This deck is a servo's chassis. Datum: output axis, z = 0 at the front seam, x toward the motor.

- Case pocket: 38.4 x 18.4 mm, centred on x = 10, ledge at z = -4.2.
- Front cover: presses down at z = 0; inside 37.6 x 17.6 mm, with 2.1 mm radius posts round screws at x = -8 and 28, y = ±8.
- Output bearing: bore 6, z = -0.6 to 2.9, 300 N sideways. Its gear is 16.9 mm across above z = 1.2, and 14.6 mm from there down to z = -0.6.
- Sensor below: 12 mm body, 3 mm shaft up through the bearing, ears at z = -7.7, screws 7.8 mm out at 45 degrees.
- First wheel: 15 mm across, z = -1.9 to -0.9, on a pin in a 4.5 mm bush at x = 10.75.
- Motor: face at z = -4.2, x = 19.75, with a centring boss 5 mm across and 0.8 mm high, M1.6 screws at y = ±5.5. Its 4.1 mm pinion reaches z = -0.6 and drives that wheel.
- Above the pinion: a fixed 2.01 mm pin, inside a turning bell of 7.6 mm bore. The bell's roof is at z = 3.7, and the teeth round its foot are 15 mm across, z = -0.6 to 0.8.

30,000 yearly, greased.

So many centres in one piece call for a moulding, and 300 N on a small post calls for glass: PA6-GF30.

A 2 mm floor stands in a rim that the cover presses on. Crush ribs centre it in the pocket. A 1 mm spigot, 0.02 mm tight a side, fits the cover and wraps its four posts like dowels.

The bearing's post is 6.005 mm across and hollow for the sensor's shaft. At its foot the load gives 300 × 1.75 / 19.3 = 27 MPa. Ribs tie it to the rim.

Over the pinion stands a tower, 7 mm at its base with 3 degrees of draft, so it clears the bell. It is hollow below and open toward the first wheel. The core leaves downward, so the two wall ends beside that opening lean 1 degree, and the opening is widest at z = -4.2. Leaning the other way, they would catch the core by 3.9 × tan 1° = 0.07 mm. The pin sits 2.9 mm deep in its top. The wheel reaches under the tower and can't come in from above, so a 15.3 mm channel opens the rim on one side and the wheel slides in.

Below, a walled pocket with two screw bosses holds the sensor.

CAD program (CadQuery, mm):

```python
"""Gear deck. Carries motor, sensor, pins and the lower bearing."""

from math import cos, radians, sin, tan
import cadquery as cq

CASE_L = 40
CASE_W = 20
CASE_R = 1.5
AXIS_FROM_END = 10
CASE_X = CASE_L / 2 - AXIS_FROM_END
SCREW_INSET = 2
CLEAR_2, PILOT_2 = 2.2, 1.7  # holes for the 2 mm thread-forming screws
LEAD_IN = 0.3
DRAFT = 0.5
SLIP = 0.1  # play a side between case parts
GAP = 0.1  # between faces that must not rub
SNUG, SPIGOT_EDGE = 0.02, 0.2  # the deck's spigot is this tight a side in the gear cover and round its four posts
CRUSH, CRUSH_R, CRUSH_PITCH_X, CRUSH_PITCH_Y = 0.04, 0.5, 20, 9  # ribs that centre the deck in the case's pocket
POST_R = 2.1  # posts round the corner screws
GEAR_WALL = 1.2
BLIND_DEPTH = 4.6
BOSS_D = 4
SLEEVE_WALL = 1.5
RIM = 0.8
LIP_H = 1


class Gear:
    def __init__(self, module, teeth, shift, tip_d, thinned=0):
        self.module = module
        self.teeth = teeth
        self.shift = shift
        self.tip_d = tip_d
        self.thinned = thinned  # the backlash of its mesh, all taken off the pinion


class Bearing:
    def __init__(self, bore, d, width, inner_ring_d, outer_ring_bore):
        self.bore = bore
        self.d = d
        self.width = width
        self.inner_ring_d = inner_ring_d
        self.outer_ring_bore = outer_ring_bore


FAST_PINION, FAST_WHEEL = Gear(0.3, 11, 0.45, 4.1, 0.04), Gear(0.3, 49, -0.45, 15)
END_PLAY, WHEEL_GAP, WHEEL_ROOM = 0.3, 0.3, 0.15  # along each pin; between wheels; round the first wheel
PIN_X = 10.75
MOTOR_X = PIN_X + FAST_PINION.module * (FAST_PINION.teeth + FAST_WHEEL.teeth) / 2
FIRST_FACE = 1
FIRST_L = 2.9
SECOND_L = 4.2
THIRD_L = 6.8
LIGHT_PRESS = 0.01
PRESS = 0.02
TOWER_PIN_L = 10
BUSH_D = 4.5
BUSH_SEAT = 2.5
BUSH_FLANGE = 0.2
PIN_SEAT_D = 2
LOWER_BEARING = Bearing(6, 13, 3.5, 8, 11.1)
POST_D = LOWER_BEARING.bore + LIGHT_PRESS / 2  # k5
SKIRT_H = 1.8
DECK_T, DECK_SINK, DECK_RIM = 2, 2.2, 1.2
TOWER_D, TOWER_CAP_D, TOWER_ROOF, TOWER_WINDOW, TOWER_DRAFT = 7, 4.6, 1.4, 1.2, 3
POST_SHOULDER_D, RIB_T, RIB_PITCH = 7.6, 1.2, 3
POCKET_WALL, POT_SCREW_R, POT_SCREW_ANGLE = 1.1, 7.8, 45
MOTOR_BOSS_D = 5
MOTOR_CLEAR = 1.7
MOTOR_SCREW_PITCH = 11
POT_D = 12
POT_H = 4.5
POT_SHAFT_D = 3
POT_PLATE_T = 1
FLOOR_Z = -DECK_SINK
DECK_Z = FLOOR_Z - DECK_T
FIRST_Z = FLOOR_Z + BUSH_FLANGE + END_PLAY / 3
SECOND_Z = FIRST_Z + FIRST_FACE + WHEEL_GAP
THIRD_Z = FIRST_Z + FIRST_L + END_PLAY / 3
OUTPUT_Z = THIRD_Z + GAP
TRAIN_TOP = THIRD_Z + THIRD_L
TOWER_TOP = TRAIN_TOP - SECOND_L - END_PLAY * 2 / 3
BUSH_Z = TRAIN_TOP + END_PLAY / 3 + BUSH_FLANGE
PIN_TOP = BUSH_Z + BUSH_SEAT - GAP
TOWER_PIN_Z = PIN_TOP - TOWER_PIN_L
TOWER_ROOM_Z = SECOND_Z + WHEEL_GAP
LOWER_Z = OUTPUT_Z - SKIRT_H
POST_TOP = LOWER_Z + LOWER_BEARING.width
EARS_Z = DECK_Z - POT_H + POT_PLATE_T
CORNERS = [(CASE_X + i * CASE_L / 2, j * CASE_W / 2) for i in (-1, 1) for j in (-1, 1)]
MOTOR_SCREWS = [(MOTOR_X, j * MOTOR_SCREW_PITCH / 2) for j in (-1, 1)]


def polar(radius, angle):
    return radius * cos(radians(angle)), radius * sin(radians(angle))


POT_SCREWS = [polar(POT_SCREW_R, POT_SCREW_ANGLE + turn) for turn in (0, 180)]


def drafted(length, width, r, height, angle=DRAFT):
    """A rounded rectangle drawn up with walls that lean in by the angle."""
    lean = height * tan(radians(angle))
    base = cq.Sketch().rect(length, width).vertices().fillet(r)
    top = cq.Sketch().rect(length - 2 * lean, width - 2 * lean).vertices().fillet(r - lean)
    return cq.Workplane("XY").placeSketch(base, top.moved(cq.Location(cq.Vector(0, 0, height)))).loft()


def case_block(inset, post_r, z, height, angle=DRAFT):
    """The case's section, set in by inset, less a post round each corner screw, drawn up from level z."""
    block = drafted(CASE_L - 2 * inset, CASE_W - 2 * inset, CASE_R, height, angle).translate((CASE_X, 0, z))
    post = drafted(2 * (SCREW_INSET + post_r), 2 * (SCREW_INSET + post_r), post_r, height, -angle)
    for x, y in CORNERS:
        block = block.cut(post.translate((x, y, z)))
    return block


def crush_ribs(pitch_x, pitch_y):
    """Ribs on two opposite walls of the case's pocket."""
    return (
        cq.Workplane("XY", origin=(CASE_X, 0, DECK_Z))
        .rarray(pitch_x, pitch_y, 2, 2)
        .circle(CRUSH_R)
        .extrude(DECK_T)
    )


def cone(bottom_r, top_r, height, x, y, z):
    """An upright cone that stands on (x, y, z)."""
    return cq.Workplane(obj=cq.Solid.makeCone(bottom_r, top_r, height, cq.Vector(x, y, z), cq.Vector(0, 0, 1)))


def turned(points):
    """A round piece, from (diameter, z) corners."""
    return (
        cq.Workplane("XZ")
        .polyline([(d / 2, z) for d, z in points])
        .close()
        .revolve(360, (0, 0, 0), (0, 1, 0))
    )


def make_pilot(d, depth):
    """The core pin of a screw's hole with its lead-in, from level 0 downward."""
    return turned([(0, 0), (d + 2 * LEAD_IN, 0), (d, -LEAD_IN), (d, -depth), (0, -depth)])


def make_tower_room():
    """The motor pinion's room under the tower, open toward the first wheel, and widest below, where its core leaves."""
    height = TOWER_ROOM_Z - DECK_Z
    window_x = MOTOR_X - TOWER_WINDOW
    window = (
        cq.Workplane("XZ")
        .polyline([
            (MOTOR_X - TOWER_D, DECK_Z),
            (window_x + height * tan(radians(1)), DECK_Z),
            (window_x, TOWER_ROOM_Z),
            (MOTOR_X - TOWER_D, TOWER_ROOM_Z),
        ])
        .close()
        .extrude(TOWER_D, both=True)
    )
    return (
        cone(
            TOWER_D / 2 + DECK_T * tan(radians(TOWER_DRAFT)),
            TOWER_D / 2 - (TOWER_ROOM_Z - FLOOR_Z) * tan(radians(TOWER_DRAFT)),
            height, MOTOR_X, 0, DECK_Z,
        )
        .intersect(window)
        .union(cone((MOTOR_BOSS_D + SLIP) / 2, MOTOR_BOSS_D / 2, height, MOTOR_X, 0, DECK_Z))
    )


def make_spigot():
    """Solid; the deck hollows it."""
    inset, post_r = GEAR_WALL - SNUG, POST_R - SNUG
    posts = (
        cq.Workplane("XY")
        .pushPoints(CORNERS)
        .rect(2 * (SCREW_INSET + post_r), 2 * (SCREW_INSET + post_r))
        .extrude(LIP_H)
        .edges("|Z")
        .fillet(post_r)
    )
    return (
        cq.Workplane("XY", origin=(CASE_X, 0, 0))
        .rect(CASE_L - 2 * inset, CASE_W - 2 * inset)
        .extrude(LIP_H)
        .cut(posts)
        .faces(">Z")
        .edges()
        .chamfer(SPIGOT_EDGE)
    )


roof_z = TOWER_ROOM_Z + TOWER_ROOF
inside, channel = RIM + SLIP + DECK_RIM, FAST_WHEEL.tip_d + 2 * WHEEL_ROOM
rib_inset = RIM - CRUSH + CRUSH_R

deck = (
    case_block(RIM + SLIP, CLEAR_2 / 2 + SLIP, DECK_Z, -DECK_Z)
    .union(crush_ribs(CRUSH_PITCH_X, CASE_W - 2 * rib_inset))
    .union(crush_ribs(CASE_L - 2 * rib_inset, CRUSH_PITCH_Y))
)

# the rim that the gear cover presses on, and the spigot that wraps the cover's corner posts as four dowels
deck = deck.union(make_spigot()).cut(
    case_block(inside, POST_R + inside - GEAR_WALL, FLOOR_Z, LIP_H - FLOOR_Z, -DRAFT)
)

# the hollow post of the lower bearing, braced to the rim against its 300 N
rib_h = LOWER_Z - WHEEL_GAP - FLOOR_Z
cross_ribs = (
    cq.Workplane("XY", origin=(0, 0, FLOOR_Z))
    .rarray(RIB_PITCH, 1, 2, 1)
    .rect(RIB_T, CASE_W - 2 * SLEEVE_WALL)
    .extrude(rib_h, taper=DRAFT)
)
end_rib = (
    cq.Workplane("XY", origin=(-(AXIS_FROM_END - SLEEVE_WALL) / 2, 0, FLOOR_Z))
    .rect(AXIS_FROM_END - SLEEVE_WALL, RIB_T)
    .extrude(rib_h, taper=DRAFT)
)
deck = (
    deck.union(cross_ribs)
    .union(end_rib)
    .union(cone(POST_SHOULDER_D / 2 + 0.1, POST_SHOULDER_D / 2, LOWER_Z - FLOOR_Z, 0, 0, FLOOR_Z))
)

# the first wheel slides in from one side, and its pin follows at once
channel_h = OUTPUT_Z - FLOOR_Z
channel_top = channel + 2 * channel_h * tan(radians(DRAFT))
deck = deck.cut(
    cq.Workplane("XY", origin=(PIN_X, CASE_W / 2, FLOOR_Z))
    .slot2D(CASE_W + channel, channel, 90)
    .workplane(offset=channel_h)
    .slot2D(CASE_W + channel_top, channel_top, 90)
    .loft()
)
deck = deck.union(
    turned([(0, LOWER_Z), (POST_D, LOWER_Z), (POST_D, POST_TOP - LEAD_IN), (POST_D - 2 * LEAD_IN, POST_TOP), (0, POST_TOP)])
)

# the tower over the motor pinion
deck = (
    deck.union(
        cone(
            TOWER_D / 2, TOWER_D / 2 - (roof_z - FLOOR_Z) * tan(radians(TOWER_DRAFT)),
            roof_z - FLOOR_Z, MOTOR_X, 0, FLOOR_Z,
        )
    )
    .union(cone(TOWER_CAP_D / 2 + 0.2, TOWER_CAP_D / 2, TOWER_TOP - roof_z, MOTOR_X, 0, roof_z))
    .cut(make_tower_room())
    .cut(make_pilot(PIN_SEAT_D, TOWER_TOP - TOWER_PIN_Z).translate((MOTOR_X, 0, TOWER_TOP)))
)

# the potentiometer's pocket, with a boss over each of its ears
pocket_h = DECK_Z - EARS_Z
lean = pocket_h * tan(radians(DRAFT))
pocket = cone(POT_D / 2 + POCKET_WALL - lean, POT_D / 2 + POCKET_WALL, pocket_h, 0, 0, EARS_Z)
for x, y in POT_SCREWS:
    pocket = pocket.union(cone(BOSS_D / 2 - lean, BOSS_D / 2, pocket_h, x, y, EARS_Z))
pocket = pocket.cut(cone(POT_D / 2 + SLIP + lean, POT_D / 2 + SLIP, pocket_h, 0, 0, EARS_Z))
deck = deck.union(pocket)
ear_pilot = make_pilot(PILOT_2, BLIND_DEPTH).rotate((0, 0, 0), (1, 0, 0), 180)
for x, y in POT_SCREWS:
    deck = deck.cut(ear_pilot.translate((x, y, EARS_Z)))

deck = (
    deck.cut(cone(POT_SHAFT_D / 2 + 2 * GAP, POT_SHAFT_D / 2 + GAP, POST_TOP - DECK_Z, 0, 0, DECK_Z))
    .cut(make_pilot(BUSH_D - PRESS, DECK_T).translate((PIN_X, 0, FLOOR_Z)))
    .cut(
        cq.Workplane("XY", origin=(0, 0, DECK_Z))
        .pushPoints(MOTOR_SCREWS)
        .circle(MOTOR_CLEAR / 2)
        .extrude(DECK_T)
    )
)

result = deck
```
